This part holds a mower's wheel gearmotor to the hull and carries the wheel's axle. Datum is the hull's flat seat, with distances outward. The 42 mm gearbox passes through a 43.4 mm hole; its face lies at 0, with a 27.9 mm spigot 2 mm high and four M4 threads on a 35 mm circle. The hull offers four holes for 4.2 mm screws on a 58 mm circle, turned 45 degrees to those, and an O-ring 42 x 2.

On the 12 mm axle sit two bearings of 12 x 28 x 8 mm, from 2 to 18 mm. Outside them an 18 x 24 x 4 mm lip seal runs on the wheel hub's neck. The hub's 36 mm body turns from 31 mm on, and the gearbox screws' heads and seals need 5 mm ahead of it. The wheel can load the axle with 170 N at 45 mm and 9 Nm of torque. It works in wet grass; 8,000 a year.

Bearings, seal and gearbox spigot must share one axis, so I turn the piece from bar with all their bores in line. Stainless 303 cuts freely and keeps the seal's seat sound in wet grass.

One 27.98 mm bore takes both bearings and the gearbox's spigot. It ends in a shoulder at 18 mm; the spigot closes the other side, so no retaining ring is needed. The bearings' centres are only 8 mm apart. With 170 N at 45 mm the outer one carries 170 x 39 / 8 = 830 N, which a bearing of this size stands. A 24 mm bore beyond the shoulder holds the lip seal flush with the end.

The body is 44 mm across and 25 mm long, which leaves 1 mm between the screw heads and the turning hub. Four 4.5 mm holes run its full length to the gearbox. The mounting rim is 68 mm across and 6 mm thick; at 9 Nm each of its four screws sees about 80 N sideways.

The part in CadQuery (millimetres):

```python
"""Drive flange."""

import cadquery as cq

CLEAR = {2.9: 3.2, 3: 3.4, 3.5: 3.9, 4: 4.5, 4.2: 4.6, 5: 5.5}
GEARBOX_PCD = 35
FLANGE_PCD = 58
FLANGE_D = 68
FLANGE_T = 6
FLANGE_L = 25
HUB_NECK_D = 18
HUB_Z = (18, 31, 49)
AXLE_SEAT = 27.98  # N7
FLANGE_BODY_D = 44
AXLE_SEAL = (HUB_NECK_D, 24, 4)

seat, seal = AXLE_SEAT / 2, AXLE_SEAL[1] / 2
flange = (
    cq.Workplane("XZ")
    .polyline([
        (seat + 0.5, 0),
        (FLANGE_D / 2, 0),
        (FLANGE_D / 2, FLANGE_T - 0.5),
        (FLANGE_D / 2 - 0.5, FLANGE_T),
        (FLANGE_BODY_D / 2, FLANGE_T),
        (FLANGE_BODY_D / 2, FLANGE_L - 0.5),
        (FLANGE_BODY_D / 2 - 0.5, FLANGE_L),
        (seal + 0.5, FLANGE_L),
        (seal, FLANGE_L - 0.5),
        (seal, HUB_Z[0]),
        (seat, HUB_Z[0]),
        (seat, 0.5),
    ])
    .close()
    .revolve(360, (0, 0), (0, 1))
    .faces(">Z").workplane(origin=(0, 0, 0))
    .polarArray(GEARBOX_PCD / 2, 0, 360, 4)
    .hole(CLEAR[4])
    .faces(">Z").workplane(origin=(0, 0, 0))
    .polarArray(FLANGE_PCD / 2, 45, 360, 4)
    .hole(CLEAR[4.2])
)

result = flange
```
